- One of two level members that tie the legs of a gate's door together and carry its upright bars.
- The legs are steel tubes 15.9 mm across, with upright axes 469 mm apart.
- Seven steel bars, 4 mm thick, cross behind it at 57 mm pitch, centred between the legs.
- The upper one also keeps the door from being lifted out: its axis is 5 mm below the end of a fixed hinge sleeve round one leg. The joint to the leg needs some of that space.
- The door is latched only at its top, so a dog's push at the bottom bends the lower one. No figure is set for this.
- 60,000 a year, for a low-cost gate.

Low cost points to the stock already used for the bars: 4 mm drawn steel wire, cut straight to length. Round wire also suits resistance welding, since each crossing touches at a point.

The length is the clear distance between the legs, 469 − 15.9 = 453.1 mm. The ends are cut square. Against the round leg that leaves a gap of only 0.26 mm at the wire's edges, which the weld fills, so no shaped end is needed.

Below the hinge sleeve, the 2 mm radius leaves 3 mm for the weld and limits the door's lift to the same amount. The weak side is a push low on the door: the lower wire is estimated to stay bent from about 37 N, which has to be tested.

The model, in CadQuery:

```python
"""Cross wire, drawn standing on one end; in the door it lies level."""

import cadquery as cq

OPENING = 500  # between the posts
SLEEVE_D = 20
SADDLE_T = 3
HOOP_D = 15.9
HINGE_OFFSET, FREE_OFFSET = SADDLE_T + SLEEVE_D / 2, 18  # leg axes from the posts
WIRE_D = 4
HINGE_X, FREE_X = OPENING / 2 - HINGE_OFFSET, FREE_OFFSET - OPENING / 2
DOOR_W = HINGE_X - FREE_X
CROSS_L = DOOR_W - HOOP_D

wire = cq.Workplane("XY").circle(WIRE_D / 2).extrude(CROSS_L)

result = wire
```
